When a robot is hoisted to the ceiling, a coil spring round the rope softens the stop. This part is the spring's foot, between the spring and a steel bell mouth where the rope enters the robot.

- Bell mouth: 4 mm throat, flaring with a 10 mm radius.
- Spring: 12 mm outside, 1.4 mm wire, its lower end 13.6 mm above the throat. It must stay attached.
- Rope: 2.5 mm, braided; it runs through this part and must not chafe or be bent by it.
- Parked, the bell leans about 12° to the rope.
- If the hoist overruns, the spring goes solid and presses with 300 N.
- No lubrication, dusty.
- 300 a year.

A ball can sit in a bell at an angle, so the spring can follow the rope and not the robot. I turn it from acetal, which slides dry on steel and is soft to the rope.

The ball is 12 mm across and comes to rest 10.6 mm above the throat. Its underside is cut flat to make room for a flared bore mouth. The spherical seat then allows 11.7° of tilt, so at the full 12° it bears right on the flat's edge.

Above the ball a 9.3 mm spigot grips the spring, which is 9.2 mm inside. The spring stands on a shoulder of 45 mm², so 300 N gives under 7 MPa. The bore is 4 mm, loose on the rope, and its upper mouth is rounded to 1.2 mm.

The lower mouth is shaped for an overrun. The 300 N centres the ball in the leaning bell, so its bore points 10.6 × sin 12° = 2.2 mm past the middle of the throat, and the rope has only 0.75 mm of play in each. It is turned about 12° over the lower mouth, and a 1.2 mm rounding would bend it sharply. So the lowest 3.5 mm of the bore flares with a 10 mm radius: the rope still turns there, but no tighter than in the bell. It leaves the flare after 10 × sin 12° = 2.1 mm, short of the bottom edge, which is rounded to 0.5 mm and is 6 mm across at the flat.

CAD program (FreeCAD, mm):

```python
"""Reel ball. The buffer spring's foot. It rides loose on the rope and only rests in the bell, so that it can tilt with the rope. The origin is the ball's centre, 10.6 mm above the bell's throat."""

import math
import FreeCAD as App
import Part
from FreeCAD import Vector

BALL_D = 12
BALL_BORE = 4
BALL_NOSE = 4.8
FLARE_R = 10     # as the bell's: in an overrun the rope turns 12° over the lower mouth
FLARE_L = 3.5
BUSH_SOCKET = 4
SPRING_D = 12
SPRING_WIRE = 1.4
SPRING_SEAT = 3
CHAMFER = 0.5
TOP_R = 1.2
EDGE_R = 0.5     # the flare's edge

ball, bore, seat, top = BALL_D / 2, BALL_BORE / 2, SPRING_D / 2 - SPRING_WIRE + 0.05, SPRING_SEAT + BUSH_SOCKET


def arc(x, z, r, start, end):
    """Arc in the XZ plane about (x, z), angles in radians from +x towards +z."""
    points = [Vector(x + r * math.cos(a), 0, z + r * math.sin(a)) for a in (start, (start + end) / 2, end)]
    return Part.Arc(*points).toShape()


# the edge's arc touches the flare from inside and the flat of the nose
turn = math.asin((FLARE_L - EDGE_R) / (FLARE_R - EDGE_R))
edge_x = bore + FLARE_R - (FLARE_R - EDGE_R) * math.cos(turn)

nose = arc(0, 0, ball, 0, -math.asin(BALL_NOSE / ball))
nose_flat = Part.makeLine(Vector(math.sqrt(ball**2 - BALL_NOSE**2), 0, -BALL_NOSE), Vector(edge_x, 0, -BALL_NOSE))
flare_edge = arc(edge_x, EDGE_R - BALL_NOSE, EDGE_R, 1.5 * math.pi, math.pi + turn)
flare = arc(bore + FLARE_R, FLARE_L - BALL_NOSE, FLARE_R, math.pi + turn, math.pi)
bore_line = Part.makeLine(Vector(bore, 0, FLARE_L - BALL_NOSE), Vector(bore, 0, top - TOP_R))
top_round = arc(bore + TOP_R, top - TOP_R, TOP_R, math.pi, math.pi / 2)
outside = Part.makePolygon([
    Vector(bore + TOP_R, 0, top),
    Vector(seat - CHAMFER, 0, top),
    Vector(seat, 0, top - CHAMFER),
    Vector(seat, 0, SPRING_SEAT),
    Vector(ball, 0, SPRING_SEAT),
    Vector(ball, 0, 0),
])

section = Part.Face(Part.Wire([nose, nose_flat, flare_edge, flare, bore_line, top_round] + outside.Edges))
foot = section.revolve(Vector(0, 0, 0), Vector(0, 0, 1), 360)

result = foot
Part.show(result)
```
